Three leads of 6, 5 and 4 mm run from each sprung, steered leg of a robot to its chassis. They need a fixed point between the two steel cheeks that carry the leg. Datum: midway between the cheeks, level with their top edge.

- The cheeks' inner faces are 60 mm apart. At this place each is a strip 13 mm high, from z = -13 to 0.
- The leads cross 17 mm above the datum, to clear the chassis rail, in a split grommet for a 20 mm hole.
- A floor lies 79 mm above the datum. At the front and rear legs a cross tube under it comes down to 49 mm above the datum.
- The leads tug lightly as the leg moves 50 mm up and down and steers.
- Wet, dirty surroundings.
- The cheeks are welded steel, coated after welding.
- 180 a year.

The load is only the tug of three thin leads, so a flat plate will do. It is 2 mm S235, laser-cut, welded between the cheeks and powder-coated with them.

The plate is 60 mm wide and fills the gap. Its straight sides are 15 mm high and cover the full 13 mm strip of each cheek, which gives the weld its length. Above the cheeks it narrows to a rounded top, because only the grommet needs support there.

The 20 mm hole is centred 17 mm above the cheeks' top edge. About 10 mm of metal remains beside it along the sloping edges and 7 mm above it, so the grommet's lip has a full seat. The grommet keeps the leads off the cut edge. A folded bracket would add a bend and give the leads nothing more.

CAD program (CadQuery, mm):

```python
"""Cable bridge. The brief's datum is at x = 0, z = 311, with z up; the plate stands from y = 200 to 202."""

import cadquery as cq

WEB_T = 2
FORK_GAP = 60
BRIDGE_Y = 200
BRIDGE_Z = 328
LEG_PORT_HOLE = 20

half, top = FORK_GAP / 2, BRIDGE_Z + 17

result = (
    cq.Workplane("XZ", origin=(0, BRIDGE_Y + WEB_T, 0))
    .polyline([(-half, 297), (half, 297), (half, 312), (14, top), (-14, top), (-half, 312)])
    .close()
    .extrude(WEB_T)
    .edges("|Y")
    .edges(">Z")
    .fillet(8)
    .faces(">Y")
    .workplane(origin=(0, BRIDGE_Y + WEB_T, BRIDGE_Z))
    .hole(LEG_PORT_HOLE)
)
```
